Please design the clear barrier layer of a single-use adhesive seal for PCR plates. We need 5,000,000 a year.

Take the plate's centre as datum. The footprint is 127.76 x 85.48 mm. The layer may reach 10 mm past each short end, but not past the long sides. Under it lies a patch of adhesive, centred, 117.5 mm long and 80 mm wide, which must be fully backed. Beyond the patch, gloved fingers need a dry grip at both ends that stands clear of the footprint. Bending that grip 20° should take less than 2 N.

A release liner with a bending stiffness of 52 N·mm² is peeled off the adhesive. Our layer must be at least three times as stiff, so that the liner bends first.

It bridges well mouths of 5.5 mm at 1.3 bar, backed by a lid at up to 120 °C, and also sees -20 °C. Samples must be visible through it.

The layer has to be clear, stay flat at 120 °C and be stiffer than the liner. Heat-set polyester film does all three.

Thickness is caught between two limits. At 0.2 mm and a modulus of 4,000 MPa, the stiffness over 80 mm is 213 N·mm², four times the liner's. Bending a 10 mm grip by 20° then takes 1.5 N. At 0.25 mm it would take 2.9 N, which is too much.

The width is 80 mm, the same as the adhesive, so one cut can part both. The length is 117.5 + 2 × 10 = 137.5 mm. Each end stands 4.9 mm past the footprint, within the 10 mm allowed.

Over a mouth, the edge stress without the lid's support would be 0.75 × 0.13 × (2.75/0.2)² = 18 MPa.

The outline is a plain rectangle, so film slit to 137.5 mm needs only a straight die cut every 80 mm, with no waste between pieces.

CAD program (build123d, mm):

```python
"""Seal. Clear polyester vapour barrier; its bare ends are the tabs that it is laid on and pulled off by."""

from build123d import *

SHEET_L = 137.5
SHEET_W = 80  # spans the 63 of 96 wells and the 67.5 of 384 wells on an ANSI/SLAS plate
FILM_T = 0.2
length = SHEET_L
thickness = FILM_T

with BuildPart() as layer:
    with BuildSketch():
        Rectangle(SHEET_W, length)
    extrude(amount=thickness)

result = layer.part
```
